The upper door hinge of a foamed fridge cabinet is screwed to its front, at the top right corner. The sheet there is only 0.6 mm thick, and nobody can reach behind it once the foam is in. This part gives the screws their hold.

Datum: the shell's outer corner, where front, right side and roof meet.
- Two M5 screws enter from the front, 13.2 and 65.2 mm from the right side and 8.7 mm below the roof. Their tips reach 10 mm behind the front.
- The front skin is two panels that meet 33 mm from the right side.
- The side panel's top flange ends 1.2 mm below the roof.
- The door opening's edge is 53 mm below the roof.
- A knock on the door pulls the two screws forward with 440 N together.
- Foam surrounds the part for life.
- 3,000 a year.

A 0.6 mm skin is thinner than one pitch of an M5 thread (0.8 mm), so the thread has to sit in something behind it. I use an angle of 3 mm galvanised DX51D, laser cut and folded, with two 6.4 mm holes for M5 clinch nuts.

The front leg is 78.6 mm long. It passes the seam between the two front panels by 46 mm, so both share the 440 N. The other leg runs 60 mm back along the side panel, where a forward pull loads its bond in shear.

The height is 37.7 mm: the top edge stays 0.3 mm under the side panel's flange, and the lower edge ends well above the door opening.

The outer hole's edge lies only 3.4 mm from the start of the bend. Folding could distort it, so both holes are drilled afterwards.

The part in CadQuery (millimetres):

```python
"""Hinge backing. An angle, bonded behind the header and along the right side

The origin is on the floor, at the middle of the cabinet's width and 47 mm in front of the shell;
x runs to the right, y to the rear, z up. The shell's outer corner, the datum, is at (299.2, 47, 899.2).
"""

import cadquery as cq

WIDTH = 600
HEIGHT = 900
SKIN = 0.6
COVER = 0.8
PLATE = 3
HALF = WIDTH / 2
SIDE_X = HALF - COVER
FACE_Y = 47
ROOF_Z = HEIGHT - COVER
CEILING_Z = 840
SHEET_NUTS = {4: (5.4, 7.9, 2), 5: (6.4, 8.7, 2), 6: (8.7, 11, 4), 8: (10.5, 14, 6)}  # hole, body, height
OUT_X = SIDE_X - SKIN
BLOCK_SCREWS = [(x, HEIGHT - 9.5) for x in (234, 286)]  # x, z

y = FACE_Y + SKIN
bottom = CEILING_Z + 20
top = ROOF_Z - 1.5

# Folded sheet, the bend is R = PLATE inside
backing = (
    cq.Workplane("XY", origin=(0, 0, bottom))
    .moveTo(220, y)
    .lineTo(OUT_X - 2 * PLATE, y)
    .tangentArcPoint((2 * PLATE, 2 * PLATE))
    .lineTo(OUT_X, y + 60)
    .lineTo(OUT_X - PLATE, y + 60)
    .lineTo(OUT_X - PLATE, y + 2 * PLATE)
    .tangentArcPoint((-PLATE, -PLATE))
    .lineTo(220, y + PLATE)
    .close()
    .extrude(top - bottom)
)

holes = (
    cq.Workplane("XZ", origin=(0, FACE_Y, 0))
    .pushPoints(BLOCK_SCREWS)
    .circle(SHEET_NUTS[5][0] / 2)
    .extrude(-5)
)

result = backing.cut(holes)
```
